When a robot grips a tray, one edge is pushed with 60 N against a fixed stop, which must also keep the tray from falling if the clamp lets go. In this it is helped by the clamp's finger, whose own lip reaches 4 mm under the opposite edge. The tray is 8 mm thick, weighs up to 0.5 kg, and lies with its top against a pad. The stop hangs from that same pad face. There the pad is 5.5 mm thick, with two 3.4 mm holes 12 mm apart, 5 mm behind the tray's edge. In its nest the tray has only 4 mm free beneath the edge. Each robot has two, so 1600 a year.

The stop is a small block with a lip, milled from 6061 bar and anodised black. It is 10 mm thick, 22 wide and 11.5 high.

The lip reaches 4 mm under the tray and is 3 mm thick. Its upper face lies 8.5 mm below the pad, which gives the tray 0.5 mm of play. The underside is then 3.5 mm below the tray and clears the nest's floor by 0.5 mm. Both edges of the lip are bevelled at 30 degrees, so it slides under a tray that sits a little low. Alone the lip can't carry the tray, whose weight lies far beyond it. A clamp that loses its force leaves the tray on both lips, but once the finger has backed off by 4 mm, the tray can fall.

Two M3 screws come down through the pad into threads 8 mm deep. The 60 N acts at most 8.5 mm below the pad, and the screws sit 5 mm from the block's rear edge: 60 × 8.5 / 5 = 102 N, shared by the two.

The part in OpenSCAD (millimetres):

```openscad
// Tray stop. y = 0 is its underside, 11.5 mm below the pad, and z = 0 the face that the tray's edge meets.

$fn = 96;
eps = 0.01;

PITCH = 0.5;

TRAY_PAD = [104, 146, 8];
NEST_DEPTH = 2.5;
LIP_REACH = 4;
LIP_THICK = 3;
LIP_GAP = 8.5;
LIP_BEVEL = [1, 30];  // each edge of a lip is bevelled by so much, at this angle
TRAY_STOP = [10, 22, LIP_GAP + LIP_THICK];

// The screws bear grip above the face where their threads start.
spots = [-6, 6];
d = 3;
grip = TRAY_PAD[2] - NEST_DEPTH;
length = 12;
thread = ceil(length - grip + 1.5 * PITCH);
drilled = thread + 3 * PITCH;

module tapped() {
    r = d / 2;
    core = (d - PITCH) / 2;
    point = core * tan(20);
    rotate_extrude()
        polygon([
            [0, eps], [r, eps], [r, -thread], [core, -thread],
            [core, -drilled], [0, -drilled - point]
        ]);
}

// A jaw with its lip: z points away from the tray and y up.
module jaw(size) {
    bevel = LIP_BEVEL[0];
    run = bevel / tan(LIP_BEVEL[1]);
    rotate([90, 0, 90])
        linear_extrude(height = size[1], center = true)
            polygon([
                [0, size[0]],
                [0, run - LIP_REACH],
                [bevel, -LIP_REACH],
                [LIP_THICK - bevel, -LIP_REACH],
                [LIP_THICK, run - LIP_REACH],
                [LIP_THICK, 0],
                [size[2], 0],
                [size[2], size[0]]
            ]);
}

difference() {
    jaw(TRAY_STOP);
    for (x = spots)
        translate([x, TRAY_STOP[2], TRAY_STOP[0] / 2])
            rotate([-90, 0, 0])
                tapped();
}
```
